This part closes the top of an unmanned aircraft's box fuselage. Stations run aft from the nose tip, heights from the ground.

- Space: stations 485 to 2240, x ±165, seam at height 780, top at 875, corner radius 30.
- M4 threads on each flank (station/height): 539, 703, 867, 1031, 1195, 1357, 1473, 1670, 1865, 1981, 2186 at 797; 1357, 1981 at 836; 496, 2226 at 819. Round 1415 and 1923: ±14/836, ±26/813, ±15/791, ±32/791.
- M4 threads on top: x ±111, stations 496 and 2226.
- Covers set into the top, x ±122: stations 544–1050, 1058–1235, 2019–2204.
- A parachute pack leaves upward: x ±120, stations 1457–1900, between guide walls at ±127. A lid covers 1403–1947; its tongue, x ±30, hooks under this part's edge behind the opening, up to station 1954.
- Four 4 mm ropes rise at x ±139, stations 1422 and 1920. Their pull bypasses this part.
- Two 16 mm fittings: x −76 and 4, station 526.
- The frame behind the nose leg leads part of that leg's moment into this part, through the screws at station 496.
- Rain; 12 a year.

The ropes' pull goes elsewhere, so this is mostly a skin that carries air loads and keeps out weather. It also takes a share of the nose leg's moment, through the four screws at station 496. I make it from one sheet of 0.61 mm 5052 aluminium. The outline, openings and screw holes are laser-cut flat, then both corners are rolled to 30 mm.

Cover openings leave 0.8 mm all round. Between the two front covers that leaves a strip only 6.4 mm wide, which needs support from below. The parachute's opening is 260 × 532 mm. It stands outside the guide walls, so the pack cannot catch on a sheet edge. It also stops 10 mm behind the lid's front edge and 2 mm ahead of its rear edge.

Screw holes are 4.8 mm for M4, because errors add up along rows nearly 1.7 m long. The rope holes are 25 mm and reach into the rolled corners. They also break into the parachute's opening, so each is a notch in its edge. They are drilled upright after rolling.

The part in build123d (millimetres):

```python
"""Upper shell."""

from functools import cache
from math import acos, copysign, cos, radians, sin, tan
from build123d import *

CLEAR = {3: 3.4, 4: 4.5, 5: 5.5, 6: 6.6, 10: 10.5, 12: 12.2, 16: 16.5}
THIN = 0.61
HALF = 165
DECK = 875
SEAM = 780
DECK_R = 30
SHELL_HOLE = 4.8
NOSE_END, COWL_START = 485, 2240
ROOF = DECK - THIN
CLUSTERS = (1415, 1923)
BRIDLE_SCREWS = [(k * ds, z) for ds, z in ((14, 836), (26, 813), (15, 791), (32, 791)) for k in (-1, 1)]
UPPER_SCREWS = [*((539 + 164 * k, 797) for k in range(5)), (1670, 797), (2186, 797),
                *((s + ds, 797) for s in CLUSTERS for ds in (-58, 58)), (CLUSTERS[0] - 58, 836), (CLUSTERS[1] + 58, 836)]
CLUSTER_SCREWS = [(s + ds, z) for s in CLUSTERS for ds, z in BRIDLE_SCREWS]
NOSE_FRAME_SCREWS = [(496, z) for z in (819, 692, 578)]
FIREWALL_SCREWS = [(2226, z) for z in (819, 692, 575)]
DECK_SCREWS = [(k * 111, s) for s in (496, 2226) for k in (-1, 1)]
COVER_HALF = 122
COVER_GAP = 0.8
COVERS = {"Front cover": (544, 1050, [*((k * 111, 554 + 162 * n) for n in range(4) for k in (-1, 1)), (0, 1040)]),
          "Avionics cover": (1058, 1235, [(k * 111, s) for s in (1068, 1225) for k in (-1, 0, 1)]),
          "Rear cover": (2019, 2204, [(k * 111, s) for s in (2029, 2194) for k in (-1, 0, 1)])}
LID_FROM = 1403
LID_TO = 1947
LID_LAP = 10
LID_HEEL = 2
CHUTE_HALF = 130
BRIDLE_WAY, BRIDLE_WAYS = 25, [(k * 139, s) for k in (-1, 1) for s in (CLUSTERS[0] + 7, CLUSTERS[1] - 3)]
STOP_BUTTON, GROUND_SOCKET = (-76, 526), (4, 526)
X, Y, Z = Vector(1, 0, 0), Vector(0, 1, 0), Vector(0, 0, 1)


def polar(length, angle):
    return Vector(length * cos(radians(angle)), length * sin(radians(angle)))


def trace(start, heading, steps, inset=0.0):
    """The edges of a run of (flat, radius, turn) steps, moved inset to its left."""
    at, edges = Vector(start), []
    for flat, radius, turn in steps:
        aside = polar(inset, heading + 90)
        if flat:
            edges.append(Edge.make_line(at + aside, at + aside + polar(flat, heading)))
            at += polar(flat, heading)
        if turn:
            reach = copysign(radius, turn)
            centre = at + polar(reach, heading + 90)
            edges.append(Edge.make_three_point_arc(*(centre + polar(reach - inset, heading - 90 + turn * f) for f in (0, 0.5, 1))))
            heading += turn
            at = centre + polar(reach, heading - 90)
    return edges


def folded(start, heading, steps, thickness):
    """The section of a folded sheet that lies left of the run."""
    a, b = trace(start, heading, steps), trace(start, heading, steps, thickness)
    return Face(Wire([*a, Edge.make_line(a[-1] @ 1, b[-1] @ 1), *b[::-1], Edge.make_line(b[0] @ 0, a[0] @ 0)]))


def rounded(points, z=0.0):
    """An outline through (x, y, corner radius) points."""
    bends = []
    for before, (x, y, r), after in zip(points[-1:] + points[:-1], points, points[1:] + points[:1]):
        at = Vector(x, y, z)
        u, v = ((Vector(p[0], p[1], z) - at).normalized() for p in (before, after))
        half = acos(u.dot(v)) / 2
        bends.append((at + u * (r / tan(half)), at + (u + v).normalized() * (r / sin(half) - r), at + v * (r / tan(half))))
    edges = []
    for bend, then, point in zip(bends, bends[1:] + bends[:1], points):
        edges += [Edge.make_three_point_arc(*bend)] if point[2] else []
        edges.append(Edge.make_line(bend[2], then[0]))
    return Wire(edges)


def window(x0, x1, y0, y1, r=0.0):
    return Face(rounded([(x0, y0, r), (x1, y0, r), (x1, y1, r), (x0, y1, r)]))


def prism(section, start, end, plane=Plane.XY, mode=Mode.ADD):
    """Extrudes a section that is drawn on the plane from start to end along its normal."""
    extrude(plane.offset(start) * section, amount=end - start, dir=plane.z_dir, mode=mode)


def holes(d, centres, way=Z, length=40):
    """Round holes along way, each as long to either side of its centre."""
    with Locations(*(Plane(Vector(c), z_dir=way) for c in centres)):
        Cylinder(d / 2, length, mode=Mode.SUBTRACT)


def side_holes(d, places, sides=(-1, 1)):
    holes(d, [(k * HALF, z, s) for s, z in places for k in sides], X, 24)


def deck_holes(d, places, height=DECK):
    holes(d, [(x, height, s) for x, s in places], Y, 12)


PLAN = Plane(origin=(0, 0, 0), x_dir=X, z_dir=-Y)  # sketches in (X, Z); its normal points down Y


def rolled_upper_shell():
    side = DECK - DECK_R - SEAM
    with BuildPart() as shell:
        prism(folded((HALF, SEAM), 90, [(side, DECK_R, 90), (2 * (HALF - DECK_R), DECK_R, 90), (side, 0, 0)], THIN), NOSE_END, COWL_START)
        for first, last, _ in COVERS.values():
            prism(window(-COVER_HALF - COVER_GAP, COVER_HALF + COVER_GAP, first - COVER_GAP, last + COVER_GAP, 5), -DECK - 1, -ROOF + 1, PLAN, Mode.SUBTRACT)
        prism(window(-CHUTE_HALF, CHUTE_HALF, LID_FROM + LID_LAP, LID_TO - LID_HEEL, 8), -DECK - 1, -ROOF + 1, PLAN, Mode.SUBTRACT)
        side_holes(SHELL_HOLE, UPPER_SCREWS + CLUSTER_SCREWS + NOSE_FRAME_SCREWS[:1] + FIREWALL_SCREWS[:1])
        deck_holes(SHELL_HOLE, DECK_SCREWS)
        deck_holes(CLEAR[16], [STOP_BUTTON, GROUND_SOCKET])
    return shell.part


@cache
def make_upper_shell():
    with BuildPart() as shell:
        add(rolled_upper_shell())
        holes(BRIDLE_WAY, [(x, DECK, s) for x, s in BRIDLE_WAYS], Y, 24)  # the bridles rise clear of the shell
    return shell.part


result = make_upper_shell()
```
